Seal the joint between a servo motor's connector pad and the cast wiring elbow screwed on top of it, against coolant and oil mist to IP65. Both faces are 70 mm square with 3 mm corners; measured from their common centre, the pad has a 44 mm square wiring window with 5 mm corners, and four M4 screws pass through at (±30.5, ±30.5) mm. The elbow's own opening is 43 mm wide, and runs from 19.5 mm in front of the centre to 27.7 mm behind it, towards the motor's rear. The metal below can reach about 97 °C, the joint is opened only for repair, and 3000 a year are needed.

The faces are flat and wide, and one is a casting that stays unmachined, so a soft flat gasket suits them better than an O-ring, which would need a groove. It is cut from 2 mm NBR sheet on a steel-rule die. NBR resists oil and is cheap, but 97 °C is close to its limit, so ageing has to be tested.

At 40 Shore A it squeezes from 2 to about 1.7 mm to follow an uneven face. Solid rubber can only bulge at its edges, so a face 13 mm wide and 1 mm thick would be about 70 MPa stiff. Four M4 screws at some 2 kN each put 3 MPa on the 2700 mm² that is clamped, which would squeeze such a sheet by only about 0.04 mm. At 2 mm the stiffness falls to about 20 MPa, and the same screws squeeze it by about 0.3 mm. The elbow then stands 1.7 mm above the pad, and its M4 x 25 screws still reach 6.8 mm into the housing. It has the full outline of the pad, so its edges show whether it lies straight. The 4.5 mm screw holes locate it. Nearly 12 mm of rubber lies between each hole and the window's corner. At the rear the elbow's opening reaches past the window and leaves 7.7 mm of that clamped, so water that creeps down a screw still meets a seal.

CAD program (build123d, mm):

```python
"""Pad gasket."""

from build123d import *

CLEARANCE = {3: 3.4, 4: 4.5, 5: 5.5, 8: 9}
GASKET = 2  # at 1, the four M4 screws would hardly squeeze it
PAD = 70
PAD_R = 3
PAD_SCREWS = 61
PAD_WINDOW = 44
PAD_WINDOW_R = 5


def square(pitch):
    """The corners of a square hole pattern."""
    return [(i * pitch / 2, j * pitch / 2) for i, j in ((1, 1), (-1, 1), (-1, -1), (1, -1))]


thickness = GASKET

with BuildPart() as plate:
    with BuildSketch():
        RectangleRounded(PAD, PAD, PAD_R)
        RectangleRounded(PAD_WINDOW, PAD_WINDOW, PAD_WINDOW_R, mode=Mode.SUBTRACT)
    extrude(amount=thickness)
    with Locations(square(PAD_SCREWS)):
        Hole(CLEARANCE[4] / 2)

result = plate.part
```
